People do pull-ups from this cross-member of a gym rack, 300 a year. It spans the 1190 mm between two side frames, where an 8 mm plate at each end takes up part of that width and bolts to the frame. Four handles of 25 mm round tube reach forward from it, 125 and 510 mm either side of the middle, and each needs support over a good length. One user of up to 150 kg hangs from them, with the weight about 165 mm in front of the beam's front face.

A user hanging forward of the beam both bends and twists it, so I want a closed section: 90 x 50 x 3 tube in S355, laid flat. The 90 mm depth holds each handle at two walls, which takes its tipping moment far better than a weld on one face.

With the full 1.5 kN at mid-span the bending is 1500 x 1174 / 4 = 440 Nm, or about 33 MPa. The twist of some 313 Nm adds about 13 MPa of shear.

The tube is sawn square to 1174 mm, which leaves 8 mm at each end for the plates. The handle holes are 25.3 mm, 0.15 mm of gap a side, and run straight through the front and rear walls at mid-height, where bending stress is low. The beam is welded to its plates and handles, then powder-coated black.

The part in FreeCAD (millimetres):

```python
"""Top beam."""

import FreeCAD as App
import Part
from FreeCAD import Vector

TUBE_W, TUBE_D, WALL, TUBE_R = 90, 50, 3, 5  # frame tube
PLATE = 8
FIT = 0.15
SIDE, SIDES = 640, (-1, 1)  # from the middle to the middle of a side frame
INNER = SIDE - TUBE_W / 2
TOP_END = INNER - PLATE
HANDLE_D = 25
WIDE = dict(x=510, bend=66, length=218, rise=7, turn=-1)  # turned inward
NARROW = dict(x=125, bend=55, length=156, rise=5, turn=1)  # turned outward


def rounded_bar(w, h, r):
    bar = Part.makeBox(2 * TOP_END, w, h, Vector(-TOP_END, -w / 2, -h / 2))
    long_edges = [e for e in bar.Edges if e.BoundBox.XLength > TOP_END]
    return bar.makeFillet(r, long_edges)


def box_section(w, h, wall=WALL, r=TUBE_R):
    outer = rounded_bar(w, h, r)
    inner = rounded_bar(w - 2 * wall, h - 2 * wall, r - wall)
    return outer.cut(inner)


beam = box_section(TUBE_W, TUBE_D)

handle_holes = [
    Part.makeCylinder(
        HANDLE_D / 2 + FIT, 2 * TUBE_W, Vector(x * handle["x"], -TUBE_W, 0), Vector(0, 1, 0)
    )
    for x in SIDES
    for handle in (WIDE, NARROW)
]

result = beam.cut(handle_holes)
Part.show(result)
```
